For 3,000 induction motors a year, the rotor needs the conductors in which the stator's field drives its current: 2.5 N·m at 2,850 rpm on 50 Hz, and 5.5 N·m at the peak. They fill the 18 closed slots of a laminated core 70 mm long; measured from the shaft's axis, each slot is 6.5 mm wide at 33 mm radius and 2.3 mm at 21 mm, with round ends, and twists by 15° along the core. Beyond the core's ends the shaft is up to 27 mm thick and the stator's coils begin at 39.5 mm radius; the motor is sealed against dust and has no fan, so the air round these coils has to be stirred, and the rotor must be balanced once it is on its shaft.

The bars must fill twisted, closed slots and join at both ends, so the cage is die-cast straight into the core. A380 conducts less than half as well as pure aluminium, which calls for deep bars and heavy end rings. At 150 rpm of slip the cage turns 2.5 × 2π × 2.5 = 39 W into heat.

Each ring is 20 mm long and runs from 15.5 to 36.75 mm radius. It thus covers the bars' ends whole, and clears the shaft by 2 mm and the coils by more. A groove 14 mm deep in its face leaves walls of about 6 mm, which cool more evenly than a solid lump would.

Nine blades on each ring stand out 6 mm past it and stir the air round the coils. Between them are nine pips, 4 mm high, at which the rotor is balanced. They stand at 33.5 mm radius, far out, where little mass corrects much.

CAD program (FreeCAD, mm):

```python
"""Rotor cage."""

from math import asin, cos, degrees, radians, sin, tan

import FreeCAD as App
import Part
from FreeCAD import Vector

SIDES = (-1, 1)
DRAFT = 1.5
STACK = 70
SLOTS = 24
BARS = 18
BAR_D = 6.5
BAR_R = 33
BAR_FOOT = (2.3, 21)
END_RING = 20
SKEW, END_RING_R, RING_WALL, BLADE_L, BLADE_T, PIP = 360 / SLOTS, 15.5, 6, 6, 3.2, 4
ORIGIN, AXIS = Vector(0, 0, 0), Vector(1, 0, 0)


def polar(r, angle, centre=(0, 0)):
    return Vector(centre[0] + r * cos(radians(angle)), centre[1] + r * sin(radians(angle)), 0)


def outline(*corners):
    """A polygon through corners (x, y), or (x, y, radius) where one is rounded."""
    points, runs = [Vector(c[0], c[1], 0) for c in corners], []
    for i, (point, corner) in enumerate(zip(points, corners)):
        if len(corner) == 2:
            runs.append([point])
            continue
        a, b = ((points[(i + k) % len(points)] - point).normalize() for k in SIDES)
        half, r = a.getAngle(b) / 2, corner[2]
        runs.append([point + a * (r / tan(half)), point + (a + b).normalize() * (r / sin(half) - r), point + b * (r / tan(half))])
    edges = []
    for run, following in zip(runs, runs[1:] + runs[:1]):
        if len(run) == 3:
            edges.append(Part.Arc(*run).toShape())
        if (following[0] - run[-1]).Length > 1e-6:
            edges.append(Part.makeLine(run[-1], following[0]))
    return Part.Wire(edges)


def window(x0, x1, y0, y1, r):
    """A rectangle between two x and two y, with corners of radius r."""
    return outline((x0, y0, r), (x1, y0, r), (x1, y1, r), (x0, y1, r))


def cone(d, start, end, draft=DRAFT):
    """A boss or a cored hole that is d across at its start, and widens toward its end."""
    way = end - start
    return Part.makeCone(d / 2, d / 2 + way.Length * tan(radians(draft)), way.Length, start, way)


def drafted(x0, x1, y0, y1, r, depth, angle=DRAFT):
    """A boss on a window, that narrows upward over depth."""
    inset = depth * tan(radians(angle))
    root = window(x0, x1, y0, y1, r)
    tip = window(x0 + inset, x1 - inset, y0 + inset, y1 - inset, r - inset)
    return Part.makeLoft([root, tip.translated(Vector(0, 0, depth))], True, True)


def across(x):
    """Places a shape drawn in (x, y) on the plane (y, z) at x; its height goes to the right."""
    return App.Placement(Vector(x, 0, 0), App.Rotation(Vector(1, 1, 1), 120)).toMatrix()


def rotor_bars():
    """Pear-shaped, between parallel teeth; skewed by one slot of the stator, for a smooth start."""
    (foot_d, foot_r), ends = BAR_FOOT, []
    flank = 90 + degrees(asin((BAR_D - foot_d) / 2 / (BAR_R - foot_r)))
    for d, r, angles in ((BAR_D, BAR_R, (-flank, 0, flank)), (foot_d, foot_r, (flank, 180, -flank))):
        ends.append([polar(d / 2, a, (r, 0)) for a in angles])
    head, foot = ends
    start = Part.Wire([
        Part.Arc(*head).toShape(),
        Part.makeLine(head[2], foot[0]),
        Part.Arc(*foot).toShape(),
        Part.makeLine(foot[2], head[0]),
    ])
    sweep = Part.BRepOffsetAPI.MakePipeShell(Part.Wire([Part.makeLine(ORIGIN, Vector(0, 0, STACK))]))
    sweep.setAuxiliarySpine(Part.makeHelix(360 / SKEW * STACK, STACK, 1), True, 0)
    sweep.add(start)
    sweep.build()
    sweep.makeSolid()
    bar = sweep.shape().transformed(across(-STACK / 2))
    return [bar.rotated(ORIGIN, AXIS, 360 / BARS * k) for k in range(BARS)]


near, floor, far, rim = STACK / 2, STACK / 2 + RING_WALL, STACK / 2 + END_RING, BAR_R + BAR_D / 2 + 0.5

# each end ring is cored from its face
groove = [(far, END_RING_R + RING_WALL), (floor, END_RING_R + RING_WALL + 0.5, 2), (floor, rim - RING_WALL - 0.5, 2), (far, rim - RING_WALL)]
profile = Part.Face(outline((near, END_RING_R), (far, END_RING_R + 0.5), *groove, (far, rim - 0.5), (near, rim)))
# the seam of the ring lies within a blade, so that it doesn't split the groove
ring = profile.revolve(ORIGIN, AXIS, 360).rotated(ORIGIN, AXIS, 360 / BARS)

# blades stir the air round the end turns; the pips between them are for balancing
blade = drafted(END_RING_R + 2, rim - 2, -BLADE_T / 2, BLADE_T / 2, 1, far - floor + BLADE_L).transformed(across(floor))
pip = cone(PIP, Vector(far + PIP, rim - 0.8 * PIP, 0), Vector(far, rim - 0.8 * PIP, 0), 2)
end = ring.multiFuse([(blade if k % 2 else pip).rotated(ORIGIN, AXIS, 360 / BARS * k) for k in range(BARS)])

cage = end.multiFuse([end.mirror(ORIGIN, AXIS)] + rotor_bars()).removeSplitter()

result = cage
Part.show(result)
```
